The rod joins an air piston to the crosshead of a gripper's linkage, carrying 686 N in pull and 754 N in push over 33.4 mm of travel. Take the piston's front face as datum. Behind it the piston is 11 mm thick, with an O-ring recess 9 mm wide and 2.2 mm deep, then an M8 × 1 thread. The crosshead's rear face is 46.4 mm ahead, also threaded M8 × 1, and a cross pin's surface lies 10 mm inside it. Between them the rod slides through a 12.05 mm polymer bush and a lip seal for 12 mm, which are pushed on from the piston end. 800 are needed each year.

A lip seal and a polymer bush want a hard, smooth surface, so I choose C45, turned at both ends, ground centreless and hard-chromed. The diameter is 11.97 mm, which leaves 0.08 mm in the bush.

Both ends have a flat shoulder and an M8 × 1 thread, so turning the piston against the held crosshead tightens both joints at once. The front end is 9.5 mm long and stops 0.5 mm short of the cross pin. The rear end is 10.8 mm, just inside the piston.

Behind each shoulder the thread is relieved to 6.6 mm. At the piston this neck also seats the O-ring. It is the weakest section. Push goes through the shoulders, so it carries only the pull: 686 / 34 = 20 N/mm², before tightening. A taper 1.5 mm long at the piston end opens the seal without cutting its lip.

The model, in CadQuery:

```python
"""Piston rod. z = 0 is the piston's shoulder; M8 x 1 at both ends. Turning the piston against the held crosshead tightens both, to 4 N m."""

import cadquery as cq

LEAD = 0.3  # chamfer on the edge of the crosshead's shoulder
SHAFT_Y = 100
CRANK_R = 12
OVER_CENTRE = 0.6
PIN_Y = SHAFT_Y - CRANK_R - OVER_CENTRE
RUN = 0.03
CROSSHEAD_BACK = 14
ROD_D = 12
ROD_THREAD = 8
ROD_RELIEF_D = 6.6
ROD_RELIEF_W = 1.5
ROD_NOSE_L, ROD_TAIL_L = 9.5, 10.8
PISTON_Y = 16
PISTON_L = 11
GLAND_L = 2.2
STOP_Y = PIN_Y - CROSSHEAD_BACK
ROD_L = STOP_Y - PISTON_Y - PISTON_L

rod, thread, relief = (ROD_D - RUN) / 2, ROD_THREAD / 2, ROD_RELIEF_D / 2
tail, nose, end = -ROD_TAIL_L, ROD_L + ROD_NOSE_L, 0.7

result = (
    cq.Workplane("XZ")
    .polyline([
        (0, tail), (thread - end, tail), (thread, tail + end), (thread, -GLAND_L), (relief, -GLAND_L), (relief, 0),
        (rod - 0.5, 0), (rod, 1.5), (rod, ROD_L - LEAD), (rod - LEAD, ROD_L), (relief, ROD_L),
        (relief, ROD_L + ROD_RELIEF_W), (thread, ROD_L + ROD_RELIEF_W), (thread, nose - end),
        (thread - end, nose), (0, nose),
    ])
    .close()
    .revolve(360, (0, 0), (0, 1))
)
```
